- Purpose: keep a motor's copper coils off the earthed steel of one stator slot.
- The stack is 60 long. Twelve teeth, each 5.5 wide, stand at 30° round a 43 bore. Measured along each tooth's centre line, the slot runs from radius 22.8, under the tooth tips, to 32.5. Its mouth is 2.2 wide.
- At each end of the stack an insulator raises the coil's seat by 2.5, and leaves the slot's outline open.
- Wire of 0.425 is wound in by a needle through the mouth. Then a film wedge, 0.25 thick and 64 long, is slid in from the end of the stack. It shuts the mouth from inside and rests on the lining under the tooth tips.
- Voltage to the steel: 311 V DC, switched. The finished stator is impregnated with resin and baked.
- Every bit of slot area lost is copper lost.
- 120,000 a year.

Polyester film insulates at several kilovolts for 0.2 mm, so that thickness covers 311 V many times over and takes little room from the copper. A moulded lining would need a much thicker wall.

The film is cut flat and creased five times, once at each corner of the slot, with 0.3 mm inside radii. It follows both teeth and the floor, then turns in under the tooth tips and ends 0.1 mm past each lip of the mouth, so the needle's way stays open, 2.0 mm of the 2.2. Once the wedge lies across the two edges, the steel is covered wherever wire can lie.

It is 64 mm long and stands 2 mm out of the stack at each end. That bridges the joint with the end insulators, yet stays 0.5 mm below the coil's seat, so the turns do not crush its edge.

The part in CadQuery (millimetres):

```python
"""Slot liner."""

from math import cos, dist, radians, sin
import cadquery as cq

SHEET, SHEETS = 0.5, 120  # laminations
STACK_L = SHEET * SHEETS
TEETH = 12
TOOTH_W = 5.5
SHOE_R, SLOT_FLOOR, SLOT_MOUTH = 22.8, 32.5, 2.2
LINER_T, LINER_BEND, LINER_OVER = 0.2, 0.3, 2


def turned(point, angle):
    x, y = point
    return x * cos(radians(angle)) - y * sin(radians(angle)), x * sin(radians(angle)) + y * cos(radians(angle))


def polar(radius, angle):
    return turned((radius, 0), angle)


def upright_at(corners):
    """A test for the upright edges that stand on the given corners."""
    return lambda e: any(dist((e.Center().x, e.Center().y), c) < 1e-4 for c in corners)


def slot_corners(inset=0.0):
    """The slot that lies along X, from one shoe round to the other."""
    pitch, side = 360 / TEETH, TOOTH_W / 2 + inset
    low = [turned(p, -pitch / 2) for p in ((SHOE_R + inset, side), (SLOT_FLOOR - inset, side))]
    return [*low, ((SLOT_FLOOR - inset) / cos(radians(pitch / 2)), 0), *[(x, -y) for x, y in low[::-1]]]


def shoe_tip(inset, mouth):
    half = radians(180 / TEETH)
    return (SHOE_R + inset - mouth / 2 * sin(half)) / cos(half), -mouth / 2


inner = slot_corners(LINER_T)
x, y = shoe_tip(LINER_T, SLOT_MOUTH - 2 * LINER_T * sin(radians(180 / TEETH)))
dx, dy = polar(LINER_T, -180 / TEETH)
outer = slot_corners()
liner = (
    cq.Workplane("XY")
    .polyline([(x - dx, y - dy), *outer, (x - dx, dy - y), (x, -y), *inner[::-1], (x, y)])
    .close()
    .extrude(STACK_L + 2 * LINER_OVER)
)
liner = liner.edges("|Z").filter(upright_at(inner)).fillet(LINER_BEND)
liner = liner.edges("|Z").filter(upright_at(outer)).fillet(LINER_BEND + LINER_T)

result = liner
```
